In each pole of a 12 kV vacuum breaker, a contact spring presses the closed contacts together with 1.9 kN, and this part passes that force from the spring's upper end to the nut of the drive rod above, while it also locks the M12 shank that is screwed into that nut to set the pole's length. Measured downward from the nut's lower face, a hexagon of 22 mm, the spring must end at 13 mm; it is 32 mm across outside, coiled from 6 mm wire and centred on the shank, and the housing's bore leaves 55 mm across for everything. The shank is locked on the bench from below, where the tool has to pass over the spring and a 34 mm collar; we need 4,500 a year, for 10,000 operations in a dry bore at -25 to +40 °C.

Two jobs meet here: a seat for the spring, and a lock for the shank. A thick nut does both. I saw it from hexagon bar, face it to 13 mm and tap it M12 right through, so the bar supplies the spanner flats and little is left to machine. Free-cutting steel is enough, because the spring pushes the plate straight against the rod's nut and the thread only has to hold the locking torque.

The flats measure 36 mm. A box spanner of that size passes over the 34 mm collar and the 32 mm spring, which a smaller hexagon than the collar would prevent. Across its corners the plate is 41.6 mm, leaving almost 7 mm all round in the 55 mm bore.

The flat face carries the spring's whole 32 mm end. The spring's mean diameter of 26 mm lies only 2 mm outside the nut's flats, so 13 mm of steel hardly bends. Zinc plating protects it.

The model, in build123d:

```python
"""Spring plate. It is also the shank's lock nut: a box spanner, passed over collar and spring, jams it against the rod's nut on the bench.

The spring bears on z = 0, and z runs up to the nut's lower face at z = 13.
"""

from build123d import *

ROD_LOW = 286
ROD_NUT_HEAD = (22, 8)
SPRING_COLLAR = 265
SHANK_D = 12
SPRING_PLATE = (36, ROD_LOW - ROD_NUT_HEAD[1] - SPRING_COLLAR)  # flats, high
CUT = Mode.SUBTRACT


def circles(d, *centres, mode=Mode.ADD):
    with Locations(*centres):
        Circle(d / 2, mode=mode)


def holes(d, *centres):
    circles(d, *centres, mode=CUT)


af, high = SPRING_PLATE
with BuildPart() as part:
    with BuildSketch():
        RegularPolygon(af / 2, 6, major_radius=False)
        holes(SHANK_D, (0, 0))
    extrude(amount=high)

result = part.part
```
